This is the fixed foot of a welding robot, 1,500 a year, in spatter and dust. From the foot's underside on the turning axis (x forward, y left), it takes four M16 on a 335 mm square; a reducer output at z = 108, 176 mm across, with nine M12 on a 140 mm circle; and a 60 mm cable tube on the axis. The reducer's 250 mm flange begins at z = 144, the turning turret at z = 169. A loose stop buffer slides at radius 129 to 178, z = 109 to 164, through 138° centred on +y. Its shoes, flat over 36 mm, hit the ends with 45 kN, and a dog at radius 142.5 to 164.5, above z = 122, must pass those ends. Plates 211 mm wide close the rear at x = −288, z = 10 to 152, on M5 at y = ±98.5, z = 19, 79, 98 and 143. Old grease leaves the reducer at x = 37, y = 64, for an M12 drain plug in the drum's +y side. A cable clamp takes two M6 at x = −195, y = ±43, z = 53; an earth lug one M5 at x = −266, y = −17, z = 35; and the post with the turning axis's zero mark two M5 at x = −275 and −259, y = −92, from z = 154.5 down. Peak torque is 2,300 N m turning, and 3,060 N m tilting about the shoulder, 505 mm above the foot's underside.

Weight does no harm in a fixed foot, so I use cast iron, sand cast round a core that leaves a 13 mm drum wall. Draft is 1.2°. At the tilting peak the arm, whose mass I take to act 0.7 m from the shoulder, also pushes there with 3,060 / 0.7 = 4.4 kN, so the foot holds 3,060 + 4,400 × 0.505 = 5,300 N m. That loads a foot screw most when the arm points over a corner, and then with 5,300 / (√2 × 0.335) = 11.2 kN, while an M16 of class 8.8 is tightened to over 70 kN; the foot is 24 mm thick at its screws, and ribs inside the drum run up from there to the deck.

The reducer sits on a 20 mm deck, in a 3 mm deep register, and its screws come from below. The drum stops at z = 166, 3 mm under the turret.

The stop's ends are solid abutments. A groove 25 mm wide lets the dog through and leaves a shoulder on each side and a 10 mm sill. The shoe then bears on about 850 mm², or 45,000 / 850 = 53 MPa, which iron takes well in compression. The track is milled, so that the buffer slides and the shoes meet square faces. A box at the rear gives the connectors room behind their plates, which meet on a cast bar.

The model, in FreeCAD:

```python
"""Base."""

import math

import FreeCAD as App
import Part
from FreeCAD import Vector


class Holes:
    def __init__(self, side, level, spots, d, depth, kind="clear"):
        self.side, self.level, self.spots = side, level, spots
        self.d, self.depth, self.kind = d, depth, kind


class Bore:
    def __init__(self, side, level, at, d, depth, lead=0):
        self.side, self.level, self.at = side, level, at
        self.d, self.depth, self.lead = d, depth, lead


class Pocket:
    def __init__(self, side, level, discs, depth):
        self.side, self.level, self.discs, self.depth = side, level, discs, depth


class Track:
    def __init__(self, level, radii, middle, half, corner, depth):
        self.level, self.radii, self.middle = level, radii, middle
        self.half, self.corner, self.depth = half, corner, depth


class Cycloid:
    def __init__(self, height, output, out_spots, grease_way):
        self.height, self.output, self.out_spots, self.grease_way = height, output, out_spots, grease_way


class Socket:
    def __init__(self, at, screws):
        self.at, self.screws = at, screws


def sign(side):
    return -1 if side[0] == "-" else 1


def polar(radius, angle, about=(0, 0)):
    return about[0] + radius * math.cos(math.radians(angle)), about[1] + radius * math.sin(math.radians(angle))


def circle_of(d, count, start=0, about=(0, 0)):
    return tuple(polar(d / 2, start + 360 * k / count, about) for k in range(count))


def grid(us, vs):
    return tuple((u, v) for u in us for v in vs)


def oblong(u0, u1, v0, v1, r):
    return [(u0 + r, v0 + r, r), (u1 - r, v0 + r, r), (u1 - r, v1 - r, r), (u0 + r, v1 - r, r)]


def rounded(corners):
    """The discs of a polygon (u, v, corner radius)."""
    discs = []
    for before, (u, v, r), after in zip(corners[-1:] + corners[:-1], corners, corners[1:] + corners[:1]):
        a, b = (Vector(p[0] - u, p[1] - v, 0).normalize() for p in (before, after))
        sine = b.cross(a).z
        centre = Vector(u, v, 0) + (a + b) * (r / abs(sine))
        discs.append((centre.x, centre.y, math.copysign(r, sine)))
    return discs


def grown(discs, by):
    return [(u, v, r + by) for u, v, r in discs]


def sector(radii, middle, half, corner):
    """The discs of a piece of a ring, whose ends lie on two rays."""
    def disc(radius, way):
        return *polar(radius, middle + way * (half - math.degrees(math.asin(corner / radius)))), corner

    near, far = radii[0] + corner + 0.02, radii[1] - corner + 0.02
    return [disc(far, -1), (0, 0, radii[1]), disc(far, 1), disc(near, 1), (0, 0, -radii[0]), disc(near, -1)]


def band(discs):
    """For each disc: where the outline meets it, the middle of its arc, and where it leaves."""
    leaves = [math.degrees(math.atan2(b[1] - a[1], b[0] - a[0]) - math.acos((a[2] - b[2]) / math.dist(a[:2], b[:2])))
              for a, b in zip(discs, discs[1:] + discs[:1])]
    arcs = []
    for (u, v, r), start, end in zip(discs, leaves[-1:] + leaves[:-1], leaves):
        wrap = (end - start) % 360 if r > 0 else -((start - end) % 360)
        arcs.append([polar(r, start + wrap * share, (u, v)) for share in (0, 0.5, 1)])
    return arcs


PITCH = {3: 0.5, 4: 0.7, 5: 0.8, 6: 1, 8: 1.25, 10: 1.5, 12: 1.75, 16: 2}  # ISO 261
TAP_DRILL = {3: 2.5, 4: 3.3, 5: 4.2, 6: 5, 8: 6.8, 10: 8.5, 12: 10.2, 16: 14}
CLEAR = {3: 3.4, 4: 4.5, 5: 5.5, 6: 6.6, 8: 9, 10: 11, 12: 13.5, 16: 18}  # ISO 273
SINK = {3: 6.5, 4: 8, 5: 10, 6: 11, 8: 15, 10: 17.5, 12: 20, 16: 26}  # counterbores
DRILL_POINT = 140
DRAFT = 1.2
CAST_STOCK = 2.5
RING_CORD = 2
RING_DEPTH = 1.5


def spot_faced(holes, d, depth):
    """Holes that begin on the floor of a spot face."""
    return Holes(holes.side, holes.level + sign(holes.side) * depth, holes.spots, d, depth, "spot face"), holes


def ring_seat(side, level, at, bore):
    """The seat of an O-ring between two flat faces."""
    return Bore(side, level, at, bore + 2 * RING_CORD, RING_DEPTH)


CENTRE = (0, 0)
S_REDUCER = Cycloid(61, 176, circle_of(140, 9, 0), polar(74, -60))
GREASE_WAY_D = 10
FOOT_SPOTS = grid((-167.5, 167.5), (-167.5, 167.5))
FOOT_HALF, FOOT_CORNER, FOOT_T = 196, 24, 24
BASE_R, BASE_H, BASE_WALL = 193, 166, 13
TURRET_Z = 169
BASE_DECK = TURRET_Z - S_REDUCER.height
BASE_CEILING = BASE_DECK - 20
SCREW_SEAT_D = 170
BOX_X, BOX_HALF, BOX_H = -288, 108, 156
BOX_ROOM = oblong(-90, 90, 24, 138, 10)
BOX_BACK, BOX_BAR = -BASE_R - 2, (82, 95)  # the two plates meet on a cast bar
CABLE_TUBE_D = 60
BASE_CLAMP_Z = 53
BASE_WINDOW = (33, 18)
ENCODER_SOCKET, POWER_SOCKET = Socket((-61, 51), 70), Socket((43, 51), 103)  # housings of size 6 B and 16 B with one lever
EARTH_AT = (-17, 35)
EARTH_X = BOX_X + 22
S_STOP_AT, S_OVERRUN = 90, 1
S_TRACK_RADII, S_TRACK_Z, S_TRACK_CORNER = (129, 178), 109, 6.5
S_DOG_RADII, S_DOG_HALF, S_DOG_Z, S_DOG_ROOM = (142.5, 164.5), 14, 122, 1.5
S_BUFFER_HALF = 27
S_BUFFER_TRAVEL = S_DOG_HALF + S_BUFFER_HALF + S_OVERRUN
S_TRACK_HALF = S_BUFFER_TRAVEL + S_BUFFER_HALF
S_KERB_R, S_KERB_TOP, S_ABUTMENT, S_ABUTMENT_TOP = 110, 130, 20, BASE_H - 2
S_TRACK = Track(BASE_H, S_TRACK_RADII, S_STOP_AT, S_TRACK_HALF, S_TRACK_CORNER, BASE_H - S_TRACK_Z)
S_DOG_WAYS = [Track(BASE_H, (S_DOG_RADII[0] - S_DOG_ROOM, S_DOG_RADII[1] + S_DOG_ROOM), S_STOP_AT + way * (S_TRACK_HALF + S_ABUTMENT / 2), S_ABUTMENT / 2 + 4,
                    S_TRACK_CORNER, BASE_H - S_DOG_Z + 2 * S_DOG_ROOM) for way in (-1, 1)]


def socket_screws(socket, y=0, z=0):
    return grid((y - socket.screws / 2, y + socket.screws / 2), (z - 16, z + 16))


FOOT_HOLES = Holes("+Z", FOOT_T, FOOT_SPOTS, 16, FOOT_T)
S_OUTPUT_HOLES = Holes("-Z", BASE_CEILING, S_REDUCER.out_spots, 12, 20)
CONNECTOR_PLATE_HOLES, BATTERY_PLATE_HOLES = (grid((-98.5, 98.5), zs) for zs in ((19, 79), (98, 143)))
SOCKET_HOLES = socket_screws(ENCODER_SOCKET, *ENCODER_SOCKET.at) + socket_screws(POWER_SOCKET, *POWER_SOCKET.at)
EARTH_HOLE = Holes("-X", EARTH_X, (EARTH_AT,), 5, 12, "tap")  # in a spot face that is kept bare
TYPE_PLATE = oblong(-280, -215, 28, 125, 3)
TYPE_PLATE_Y = -BOX_HALF - 2
BASE_CLAMP_HOLES = Holes("-X", BOX_BACK, grid((-43, 43), (BASE_CLAMP_Z,)), 6, 9, "tap")
ZERO_BOSS = polar(208, 42)
S_OUTPUT_RING, S_DRAIN_RING = 68, 14
S_OUTPUT_RING_SEAT = ring_seat("+Z", BASE_DECK, CENTRE, S_OUTPUT_RING)
S_DRAIN_AT = (S_REDUCER.grease_way[0], -S_REDUCER.grease_way[1])
S_DRAIN = Holes("+Y", BASE_R - 9, ((S_DRAIN_AT[0], BASE_DECK - 9),), 12, 18, "tap")  # the old grease leaves from under the reducer
DATUM_Y = -57
ZERO_POST_AT, ZERO_POST_Z = (BOX_X + 21, 16 - BOX_HALF), BOX_H - 1.5  # it carries the zero mark of S
ZERO_POST_HOLES = grid((-8, 8), (0,))
BASE_CUTS = [FOOT_HOLES, S_OUTPUT_HOLES, BASE_CLAMP_HOLES, *spot_faced(EARTH_HOLE, SINK[10], 2),
             *spot_faced(S_DRAIN, 20, 8), Holes(S_DRAIN.side, S_DRAIN.level, S_DRAIN.spots, TAP_DRILL[12], S_DRAIN.level - S_DRAIN_AT[1], "blind"),
             ring_seat("+Z", BASE_DECK, S_DRAIN_AT, S_DRAIN_RING), Holes("+Z", BASE_DECK, (S_DRAIN_AT,), GREASE_WAY_D - 2, 9, "blind"),
             Bore("+Z", BASE_DECK + 3, CENTRE, S_REDUCER.output, 3, 0.5), S_OUTPUT_RING_SEAT,
             Bore("-Z", BASE_CEILING, CENTRE, CABLE_TUBE_D, 20, 1),
             Holes("-X", BOX_X, CONNECTOR_PLATE_HOLES + BATTERY_PLATE_HOLES, 5, 11, "tap"),
             Holes("-X", BOX_X, tuple(p for p in SOCKET_HOLES if abs(p[0]) > 90), 5, 3, "blind"),  # room for the tips of the sockets' screws
             Holes("+X", FOOT_HALF + 2, grid((DATUM_Y - 15, DATUM_Y + 15), (40,)), 6, 8, "tap"),
             Pocket("+X", FOOT_HALF + 2, [(DATUM_Y + 7.5, 22, 3.5), (DATUM_Y - 7.5, 22, 3.5), (DATUM_Y, 19, 6)], 4),
             Pocket("+Z", BOX_H, oblong(BOX_X - 6, BOX_X + 44, -BOX_HALF - 6, 32 - BOX_HALF, 7), BOX_H - ZERO_POST_Z),
             Holes("+Z", ZERO_POST_Z, tuple((ZERO_POST_AT[0] + x, ZERO_POST_AT[1]) for x, _ in ZERO_POST_HOLES), 5, 10, "tap")]
AXES = {"X": ((1, 0, 0), (0, 1, 0), (0, 0, 1)), "Y": ((0, 1, 0), (1, 0, 0), (0, 0, 1)), "Z": ((0, 0, 1), (1, 0, 0), (0, 1, 0))}
ORIGIN, UP = Vector(0, 0, 0), Vector(0, 0, 1)


def spot(side, level, u=0, v=0):
    normal, first, second = (Vector(*a) for a in AXES[side[-1]])
    return normal * level + first * u + second * v


def outline(side, level, discs):
    arcs, edges = [[spot(side, level, *p) for p in arc] for arc in band(discs)], []
    for arc, following in zip(arcs, arcs[1:] + arcs[:1]):
        edges += [Part.Arc(*arc).toShape(), Part.LineSegment(arc[2], following[0]).toShape()]
    return Part.Wire(edges)


def rim(solid, axis, level):
    """The edges of a solid that lie at a level."""
    def lies(edge):
        first, last = edge.FirstParameter, edge.LastParameter
        return all(abs(edge.valueAt(t).dot(spot(axis, 1)) - level) < 1e-4 for t in (first, (first + last) / 2, last))

    return [e for e in solid.Edges if lies(e)]


def slab(axis, start, end, discs, draft=0, edge=0):
    """An outline extruded from start to end; it narrows by the draft, and is rounded at its end (edge)."""
    if draft:
        top = grown(discs, -abs(end - start) * math.tan(math.radians(draft)))
        solid = Part.makeLoft([outline(axis, start, discs), outline(axis, end, top)], True, True)
    else:
        solid = Part.Face(outline(axis, start, discs)).extrude(spot(axis, end - start))
    if edge:
        solid = solid.makeFillet(edge, rim(solid, axis, end))
    return solid


def rod(start, end, d, at=CENTRE, draft=DRAFT, edge=0):
    """An upright round slab with draft."""
    height = abs(end - start)
    solid = Part.makeCone(d / 2, d / 2 - height * math.tan(math.radians(draft)), height,
                          Vector(at[0], at[1], start), Vector(0, 0, end - start))
    if edge:
        solid = solid.makeFillet(edge, rim(solid, "Z", end))
    return solid


def prism(axis, start, end, corners):
    points = [spot(axis, start, *p) for p in corners]
    return Part.Face(Part.makePolygon(points + points[:1])).extrude(spot(axis, end - start))


def turned(profile, side, level, u, v):
    """A profile of (diameter, height) revolved about an axis that looks toward side."""
    origin, normal = spot(side, level, u, v), spot(side, sign(side))
    across = Vector(*AXES[side[-1]][2])
    points = [origin + across * (d / 2) + normal * z for d, z in profile]
    return Part.Face(Part.makePolygon(points + points[:1])).revolve(origin, normal, 360)


def drill_depth(holes):
    """How far the drill's full diameter goes in a blind hole."""
    return holes.depth + (2.5 * PITCH[holes.d] if holes.kind == "tap" else 0)


def drill_size(holes):
    if holes.kind == "tap":
        return TAP_DRILL[holes.d]
    return CLEAR[holes.d] if holes.kind == "clear" else holes.d


def drill_point(d):
    return d / 2 / math.tan(math.radians(DRILL_POINT / 2))


def hole_profile(holes):
    d, drill = holes.d, drill_size(holes)
    if holes.kind in ("tap", "blind"):
        deep = drill_depth(holes)
        steps = [(d, 0), (d, -holes.depth)] + [(drill, -holes.depth), (drill, -deep)] * (deep > holes.depth)
        return [(0, 0), *steps, (0, -deep - drill_point(drill))]
    return [(0, 0), (drill, 0), (drill, -holes.depth), (0, -holes.depth)]


def machine(part, cuts):
    """Bores, pockets and holes."""
    for cut in cuts:
        if isinstance(cut, Pocket):
            part = part.cut(slab(cut.side, cut.level, cut.level - sign(cut.side) * cut.depth, cut.discs))
        elif isinstance(cut, Bore):
            mouth = [(cut.d + 2 * cut.lead, 0), (cut.d, -cut.lead)] if cut.lead else [(cut.d, 0)]
            part = part.cut(turned([(0, 0), *mouth, (cut.d, -cut.depth), (0, -cut.depth)], cut.side, cut.level, *cut.at))
        else:
            for p in cut.spots:
                part = part.cut(turned(hole_profile(cut), cut.side, cut.level, *p))
    return part


def base_room():
    """The hollow under the deck and in the connector box."""
    room = rod(-10, BASE_CEILING + 2, 2 * (BASE_R - BASE_WALL), edge=8).rotated(ORIGIN, UP, 45)
    room = room.cut(Part.makeCylinder(SCREW_SEAT_D / 2, 5, Vector(0, 0, BASE_CEILING)))
    for angle in (45, 135, 225, 315):  # ribs to the foot screws
        rib = prism("Y", -6, 6, [(185, 8), (185, 95), (100, 95), (100, 86), (170, 8)])
        room = room.cut(rib.rotated(ORIGIN, UP, angle))
    room = room.fuse(slab("X", BOX_X - 10, BOX_BACK, BOX_ROOM, edge=6))
    room = room.cut(Part.makeBox(20, 2 * BOX_HALF, BOX_BAR[1] - BOX_BAR[0], Vector(BOX_X - 10, -BOX_HALF, BOX_BAR[0])))
    room = room.cut(slab("X", EARTH_X - 2, EARTH_X + 22, [(*EARTH_AT, 8), (EARTH_AT[0], 18, 8)]))
    room = room.fuse(slab("X", -210, -150, oblong(-BASE_WINDOW[0], BASE_WINDOW[0], BASE_CLAMP_Z - BASE_WINDOW[1], BASE_CLAMP_Z + BASE_WINDOW[1], 12)))
    return room.removeSplitter()


def base_skin():
    a, b = FOOT_HALF, FOOT_HALF - FOOT_CORNER
    base = slab("Z", 0, FOOT_T - 1, rounded([(x, y, 6) for x, y in ((a, -b), (a, b), (b, a), (-b, a), (-a, b), (-a, -b), (-b, -a), (b, -a))]), DRAFT, 2)
    for at in FOOT_SPOTS:
        base = base.fuse(rod(FOOT_T - 3, FOOT_T, 36, at, draft=10))
    base = base.fuse(rod(0, BASE_H, 2 * BASE_R, edge=3))
    base = base.fuse(slab("Z", 0, BOX_H, oblong(BOX_X - 20, -140, -BOX_HALF - 1, BOX_HALF + 1, 8), DRAFT, 3))
    base = base.cut(Part.makeBox(30, 300, 201, Vector(BOX_X - 30, -150, -1)))
    base = base.fuse(slab("Y", -100, TYPE_PLATE_Y, grown(TYPE_PLATE, 2)))
    base = base.fuse(slab("X", 165, FOOT_HALF + 2, oblong(DATUM_Y - 27, DATUM_Y + 27, 4, 51, 3)))  # datum block
    base = base.fuse(slab("Z", BASE_H - 2, BASE_H - 30, [(*ZERO_BOSS, 13), (*polar(180, 42), 14)], edge=3))  # zeroing boss
    base = base.cut(rod(BASE_H + 1, BASE_DECK + 3, 2 * (BASE_R - BASE_WALL - 3), draft=2, edge=6).rotated(ORIGIN, UP, 90))
    base = base.fuse(slab("Z", BASE_DECK, S_KERB_TOP, sector((S_KERB_R, S_TRACK_RADII[0] + CAST_STOCK), S_STOP_AT, S_TRACK_HALF + S_ABUTMENT - 2, 5), 2))
    for way in S_DOG_WAYS:
        base = base.fuse(slab("Z", BASE_DECK, S_ABUTMENT_TOP, sector((S_TRACK_RADII[0], BASE_R - 8), way.middle, S_ABUTMENT / 2 + 2, 4), DRAFT))
    return base.removeSplitter()


base = base_skin().cut(base_room())
base = machine(base, BASE_CUTS)
for track in (S_TRACK, *S_DOG_WAYS):
    base = base.cut(slab("Z", track.level, track.level - track.depth, sector(track.radii, track.middle, track.half, track.corner)))

result = base.removeSplitter()
Part.show(result)
```
